A three-phase 10 kV load switch works under oil in a transformer tank. We need the bar at the heart of its rotor, 300 a year. It turns by 80° and carries three live blades, insulated from each other and from the earthed drive.

Distances run back from the face of the tank's front plate:
- 32 mm: rear face of a crank, from which a fixed-axis pilot, 9.8 mm thick, stands out 6 mm. The bar turns on it.
- 33 to 45 mm: steel driver.
- 51 to 56 mm: steel collar, which must not move forward.
- 56 to 296 mm: a stack of tubes and blades, to be clamped against the collar from behind. The blades begin at 132, 212 and 292 mm.

Driver, collar and blades have 20.2 mm square holes. Bare parts need 30 mm of oil between them. If the drive spring fails, a hook stick turns the rotor with 250 N × 90 mm = 22.5 N m. The shock at the end of each throw is still to be tested.

The bar must pass torque and block 10 kV at once, so I saw it from 20 mm square G10, a glass-epoxy laminate that is strong and insulates under oil. The square turns driver and blades without keys. From collar to first blade there are 76 mm of insulation, and as much between blades.

- **Front end.** A 10 mm hole, 6 mm deep, runs on the pilot with 0.1 mm of play all round.
- **Cross hole at 48 mm.** It is reamed to 5.97 mm for a pressed 6 mm pin, which stops the collar.
- **Rear end.** An M10 thread, 26 mm deep, takes the screw that clamps the stack. The bar is 262.5 mm long and ends 1.2 mm inside the stack, so the screw's washer presses on the stack and not on the bar. Tolerances can use up 0.7 mm of this, if collar, three tubes and three blades are each 0.1 mm thin; a bar that ended only 0.3 mm inside would then leave the stack loose. The other 0.5 mm are for the bar's own tolerance and for what the tubes give under the screw. The last blade keeps 2.8 of its 4 mm on the square.

The weakest place is beside the pin, where two webs of 7 × 20 mm stand 13 mm apart. There 22.5 N m gives 1.5 × 22 500 / (13 × 140) = 19 MPa of shear. The shock of the throw needs a test.

The model, in OpenSCAD:

```openscad
// Load rotor bar. z = 0 is the face of the tank's front plate, and z points out of the tank: what lies 56 mm back is at z = -56.

$fn = 96;
eps = 0.01;

PITCH = 1.5;  // M10
CORE_HOLE = 8.5;
FRONT_T = 6;
ROTOR_SQUARE = 20;
CRANK_Z = -26;
CRANK_T = 6;
STACK_FRONT = -56;  // sleeves and blades are clamped on a collar, behind a cross pin
COLLAR_T = 5;
CROSS_PIN_D = 6;
CROSS_PIN_Z = STACK_FRONT + COLLAR_T + CROSS_PIN_D / 2;
PILOT_D = 10;
DECK_PITCH = 80;
DECK_POST_H = 30;
DECK_SHIM = 2;
DECK_BACK = -FRONT_T - DECK_POST_H - DECK_SHIM - DECK_PITCH * 3;  // back of the last of three fixed plates that carry the switch's contacts
BLADE_T = 4;
CONTACT_H = 14;
PIN_PRESS = 0.03;  // undersize reamers for the dowel pins

// The back of the stack of sleeves and blades.
rotor_end = DECK_BACK - CONTACT_H - BLADE_T;

end = rotor_end + 1.2;  // inside the stack, which tolerances can shorten by 0.7
front = CRANK_Z - CRANK_T - 0.3;

// Upward hole from the origin, open at the bottom.
module drill(d, depth) {
    translate([0, 0, -eps])
        cylinder(d = d, h = depth + eps);
}

// Blind threads, with the core hole two pitches deeper.
module tap(d, depth) {
    drill(d, depth);
    drill(CORE_HOLE, depth + 2 * PITCH);
}

module rotor_bar() {
    difference() {
        translate([-ROTOR_SQUARE / 2, -ROTOR_SQUARE / 2, end])
            cube([ROTOR_SQUARE, ROTOR_SQUARE, front - end]);

        // cross pin
        translate([0, 0, CROSS_PIN_Z])
            rotate([0, 90, 0])
                cylinder(d = CROSS_PIN_D - PIN_PRESS, h = ROTOR_SQUARE + 2 * eps, center = true);

        translate([0, 0, end])
            tap(10, 26);
    }
}

difference() {
    rotor_bar();
    translate([0, 0, front])
        mirror([0, 0, 1])
            drill(PILOT_D, 6);
}
```
